The floor of a one-person air shower is a folded pan of 1.5 mm stainless 304, 910 mm wide, carried by a cabinet at each side. Design the stiffener that runs across beneath it. Six share the floor, at 190 mm centres.

Take the room's floor as datum. The pan's underside lies at 43.5 mm; the stiffener must support it there, and may stand on the room's floor when the booth is let down. Between the pan's side walls there is 907 mm, with a 3 mm radius inside each bend.

With the booth raised on its levelling feet, a person puts 1500 N at mid-span. One stiffener should carry all of it.

The air is at 5 to 40 °C. Water with detergent or alcohol can get underneath, and nothing may flake off. We build 300 booths a year, so 1800 pieces.

One stiffener has to take 1500 N in the middle of a 910 mm span: 1500 x 910 / 4 = 341 N m. I fold a U from 1.5 mm stainless 304, laser cut and bent to an inside radius of 3. It is the pan's own steel, so the two can be welded and passivated together, and there is no coat to flake.

The U opens upward. Its legs are welded to the floor sheet, which closes it into a box, and its back lies at the full depth of 43.5, where it works hardest. With its strip of floor the section has about 6,900 mm³, which gives 50 MPa.

At 90 wide and 190 centres, the sheet spans 87 between the legs and 100 between neighbours, so it is held almost evenly. The length is 901: each end stops where the pan's bend begins. Any longer, and the legs would ride on the radius instead of lying against the sheet.

The model, in build123d:

```python
"""Floor channel."""

from build123d import *

WIDTH = 1560
CAB_W = 325
BASE_H = 45
T, BEND_R = 1.5, 3  # sheet and inside bend radius
DOORWAY = WIDTH - 2 * CAB_W
CHANNEL_W = 90
Z = Vector(0, 0, 1)


def folded(*line, t=T, radii=None):
    """The section of a bent sheet. One face runs along the line, and the metal lies to its left."""
    face = [Vector(p) for p in line]
    lefts = [Z.cross(b - a).normalized() for a, b in zip(face, face[1:])]
    mitres = [lefts[0], *((m + n) / (1 + m.dot(n)) for m, n in zip(lefts, lefts[1:])), lefts[-1]]
    back = [p + m * t for p, m in zip(face, mitres)]
    with BuildSketch() as section:
        Polygon(*face, *back[::-1], align=None)
        for k, radius in enumerate(radii or [BEND_R] * (len(line) - 2), 1):
            inner, outer = (back[k], face[k]) if lefts[k - 1].cross(lefts[k]).Z > 0 else (face[k], back[k])
            for corner, r in ((inner, radius), (outer, radius + t)):
                fillet(section.vertices().sort_by_distance(corner)[0], r)
    return section.sketch


def channel(width, height, t=T, r=BEND_R):
    """A U section with its back on y = 0."""
    return folded((-width / 2, height), (-width / 2, 0), (width / 2, 0), (width / 2, height), t=t, radii=(r, r))


def base_channel():
    return Plane.YZ * channel(CHANNEL_W, BASE_H - T)


with BuildPart() as part:
    extrude(base_channel(), DOORWAY / 2 - T - BEND_R, both=True)

result = part.part
```
